Turned by the user's fingers, this piece moves the roller of a tube bender along its arm. Datum: the arm's thrust face, with the barrel's bore behind it.

- Screw: Tr16x3, right-hand. It slides through but cannot turn; travel 84 mm.
- Thrust face: 45 mm across, with a 25 mm bore. The bore is free for 10.5 mm behind the face.
- Keeper: an M5 screw enters the bore radially 5 mm behind the face. Its tip stands 10.75 mm from the axis and must hold the piece in when the roller is drawn back.
- Room before the face: 29 mm along the axis, and 32 mm from the axis up to the arm.
- Thrust: 7.5 kN towards the face while bending; it is turned under light load only.
- Oily fingers. 3,000 a year.

Fingers need a large rim and the thrust needs a broad ring, so one flange does both. It is 45 mm across and 11.5 mm thick, knurled, with about 9 mm of finger room below the arm. Against the barrel's face it bears on about 990 mm², so 7.5 kN gives under 8 MPa.

A journal of 24.9 mm by 10 mm centres the nut in the bore. Its groove is 5.5 mm wide and 20.5 mm in diameter, so the keeper's tip stands 0.5 mm clear of the bottom. The nut turns freely but cannot leave the bore when the screw is drawn back.

The thread runs through flange and journal, 21.5 mm in all, or 1.3 screw diameters, with 2 mm chamfers at both mouths to start the screw. Everything is round about one axis, so I turn it from bar in free-cutting 11SMnPb30, which threads and knurls cleanly, and give it a brown oxide.

The model, in CadQuery:

```python
"""Thumb nut."""

from math import radians, tan
import cadquery as cq

DRAFT = 2
CHAMFER = 0.8
BARREL_START = 198
BARREL_BORE = 25
ROLLER_X = 126.5
YOKE_BOSS_END = 51.5
LEAD = 3
FLANK = 15
NUT_BORE = 13
NUT_ROOT_D = 16.5
NUT_ROOT_W = 1
THREAD_CHAMFER = 2
NUT_D, NUT_H, NUT_FLOAT = 45, 11.5, 0.05
NUT_PHASE = (ROLLER_X + YOKE_BOSS_END + LEAD / 2 - BARREL_START + NUT_FLOAT + NUT_H) % LEAD - LEAD  # its groove lies over the screw's ridge
SLEEVE_L, SLEEVE_PLAY = 10, 0.1  # the nut's journal in the arm
KEEPER_AT = 5
KEEPER_GROOVE_D = 20.5
KEEPER_GROOVE_W = 5.5


def run(height, angle=DRAFT):
    """How far a sloping wall moves over a height."""
    return height * tan(radians(angle))


def thread_turns(crest_d, root_d, root_w, start, length):
    """The groove of a right-hand trapezoidal thread along Z, turn by turn."""
    root, mouth = root_d / 2, crest_d / 2 + (0.2 if crest_d > root_d else -0.2)
    mouth_w = root_w + 2 * run(abs(mouth - root), FLANK)
    path = cq.Wire.makeHelix(LEAD, LEAD, root)
    turn = (
        cq.Workplane("XZ")
        .polyline([(root, -root_w / 2), (mouth, -mouth_w / 2), (mouth, mouth_w / 2), (root, root_w / 2)])
        .close()
        .sweep(path, isFrenet=True)
    )
    return [turn.translate((0, 0, start + k * LEAD)) for k in range(-1, int(length / LEAD) + 2)]


keeper_groove = (
    cq.Workplane("XY", origin=(0, 0, KEEPER_AT + NUT_FLOAT - KEEPER_GROOVE_W / 2))
    .circle(BARREL_BORE)
    .circle(KEEPER_GROOVE_D / 2)
    .extrude(KEEPER_GROOVE_W)
)

nut = (
    cq.Workplane("XY")
    .circle(NUT_D / 2)
    .extrude(-NUT_H)  # knurled
    .edges("%CIRCLE")
    .chamfer(CHAMFER)
    .faces(">Z")
    .workplane()
    .circle((BARREL_BORE - SLEEVE_PLAY) / 2)
    .extrude(SLEEVE_L)
    .cut(keeper_groove)
    .faces(">Z")
    .workplane()
    .hole(NUT_BORE)
    .edges(cq.selectors.RadiusNthSelector(0))
    .chamfer(THREAD_CHAMFER)
)
for turn in thread_turns(NUT_BORE, NUT_ROOT_D, NUT_ROOT_W, NUT_PHASE - NUT_H, NUT_H + SLEEVE_L):
    nut = nut.cut(turn)

result = nut
```
